**Background:** the floor of a mains hotplate stirrer closes its housing and carries the electrical parts. Millimetres; z = 0 is the bench, x = y = 0 the plate's axis, +y the rear.

**Requirements**
- Bear on housing bosses at z = 7.5, with M3 threads at (±66, 50) and (±63, −151). Feet 6 high; 67 N on each rear one.
- Fit the housing's mouth: half width 79.2 at y = 72, 72.7 at 30, 68.7 from −20 to −80, 71.2 at −125.
- Close two notches from inside: rear, 111 wide to z = 49, face y = 85.5; front, 47 wide to z = 24, face y = −165.5.
- Rear: C14 inlet for a 1.5 mm panel, cut-out 27.5 x 32 at x = −32.5, z = 29.5; 16 mm probe socket at x = 30, z = 32.5, held by an M3 screw 11 mm to each side and pushed with 25 N.
- Front: rocker, 28 x 10.5, at z = 16.75.
- Power board: M3 standoffs at (±53, −67), (±53, −119).
- Protective earth: M4 stud at (−8, 56).
- Triac, cooled by the floor: M3 stud at (36, −50).
- Cable clips: M3 standoffs at (−45, −142), (−44, −15), (52, −20).
- Feed a fan through 1,130 mm² above.
- 10,000 a year.

One blank of 1.5 mm DC01, stamped and bent up at both ends, makes the floor and both end panels. Inlet, socket, rocker and board can then be wired in the open before the housing is closed. The inlet's snaps set the thickness.

The rear flange is 114 mm wide and the front one 50 mm, so each overlaps its notch by 1.5 mm a side and stands 0.5 mm behind the frame. A 25 N push on the probe socket, 19 mm above the inlet opening's lower edge, gives 25 × 19 / (86.5 × 1.5² / 6) = 15 MPa there, low for this steel.

The flanges' cut-outs start at least 3 mm above the bends, so bending hardly distorts them. Reliefs beside the front bend and set-back edges beside the rear one keep the corners from tearing.

Twenty-one slots, 3 x 26 mm, open about 1,600 mm², more than the 1,130 mm² above, so the floor does not throttle the fan.

The model, in build123d:

```python
"""Base."""

from build123d import *

SIDES = (-1, 1)
CLEAR_M3 = 3.4
WALL = 2.5
SILL = 6
FLANK = [
    (95, 86, 86.5, 82, 19.5),
    (72, 81, 81.5, 78, 24.5),
    (30, 74.5, 76.5, 74, 32.5),
    (-20, 70.5, 74, 72, 36),
    (-80, 70.5, 73.5, 71.5, 32.5),
    (-125, 73, 75, 72, 25.5),
    (-175, 77.5, 78, 73, 14)]
LINING = [(y, sill - 1.8, sill - 2.4, min(sill - 3.2, crest - WALL), z) for y, sill, _, crest, z in FLANK]
REAR_BAY = (111, 49, 5, 85)  # width, top, corner radius, y of the flange in it
FRONT_BAY = (47, 24, 3, -165)
FEET = [(s * x, y) for x, y in ((66, 50), (63, -151)) for s in SIDES]
POWER_AT = (0, -93)
POWER_SCREWS = [(x * 53, POWER_AT[1] + y * 26) for x in SIDES for y in SIDES]
TRIAC_AT = (36, -50)
BASE_T, BEND_R, BASE_GAP = 1.5, 1, 0.8
REAR_FLANGE, FRONT_FLANGE = (114, 51), (50, 25)  # width, top
VENTS, VENT = [(x * 8, y) for x in range(-3, 4) for y in (-36, -4, 28)], (3, 26)
BASE_EARTH = (-8, 56)
BASE_CLIPS = {(-45, -142): 90, (-44, -15): 180, (52, -20): 0}  # place: turn
STANDOFFS, STANDOFF_D = [*POWER_SCREWS, *BASE_CLIPS], 4.2
INLET_AT, INLET_CUT = (-32.5, 29.5), (27.5, 32)  # x, z; IEC 60320 C14 with fuse drawer
SOCKET_AT, SOCKET_CUT, SOCKET_SCREWS, SOCKET_HOLE = (30, 32.5), 16, 22, 3.2  # DIN 41524, three pins
ROCKER_Z = 16.75
ROCKER_CUT = (28, 10.5)


def base_outline():
    """The floor between the two flanges' bends, with reliefs beside the front one"""
    rear, front = REAR_BAY[3] - BASE_T - BEND_R, FRONT_BAY[3] + BASE_T + BEND_R
    tab = FRONT_FLANGE[0] / 2
    side = [(sill - BASE_GAP, y) for y, sill, *_ in LINING[1:-1]]
    return [(REAR_FLANGE[0] / 2, rear), (REAR_FLANGE[0] / 2, rear - 3), (70, rear - 3), (side[0][0] - 0.5, side[0][1] - 1), *side[1:], (73.3, -161),
            (tab + 3.5, -167), (tab + 3.5, front + 2), (tab, front + 2), (tab, front)]


with BuildPart() as base:
    half = base_outline()
    with BuildSketch(Plane.XY.offset(SILL)):
        with BuildLine():
            Polyline((0, half[0][1]), *half[:4])
            Spline(*half[3:-4])
            Polyline(*half[-5:], (0, half[-1][1]))
            mirror(about=Plane.YZ)
        make_face()
        with Locations(*VENTS):
            SlotOverall(VENT[1], VENT[0], rotation=90, mode=Mode.SUBTRACT)
        for places, d in ((FEET, CLEAR_M3), (STANDOFFS, STANDOFF_D), ([TRIAC_AT], 3), ([BASE_EARTH], 4)):
            with Locations(*places):
                Circle(d / 2, mode=Mode.SUBTRACT)
    extrude(amount=BASE_T)
    for (width, top), y, way in ((REAR_FLANGE, REAR_BAY[3], 1), (FRONT_FLANGE, FRONT_BAY[3], -1)):
        outer = BASE_T + BEND_R
        with BuildSketch(Plane.YZ):
            with Locations((y - way * outer, SILL + outer)):
                Circle(outer)
                Circle(BEND_R, mode=Mode.SUBTRACT)
            with Locations((y - way * outer / 2, SILL + outer / 2)):
                Rectangle(outer, outer, mode=Mode.INTERSECT)
            with Locations((y - way * BASE_T / 2, SILL + outer)):
                Rectangle(BASE_T, top - SILL - outer, align=(Align.CENTER, Align.MIN))
        extrude(amount=width / 2, both=True)
    with BuildSketch(Plane.XZ.offset(-REAR_BAY[3])):
        with Locations(INLET_AT):
            RectangleRounded(*INLET_CUT, 2)
        with Locations(SOCKET_AT):
            Circle(SOCKET_CUT / 2)
            with GridLocations(SOCKET_SCREWS, 0, 2, 1):
                Circle(SOCKET_HOLE / 2)
    extrude(amount=BASE_T, mode=Mode.SUBTRACT)
    with BuildSketch(Plane.XZ.offset(-FRONT_BAY[3])):
        with Locations((0, ROCKER_Z)):
            RectangleRounded(*ROCKER_CUT, 0.4)
    extrude(amount=-BASE_T, mode=Mode.SUBTRACT)

result = base.part
```
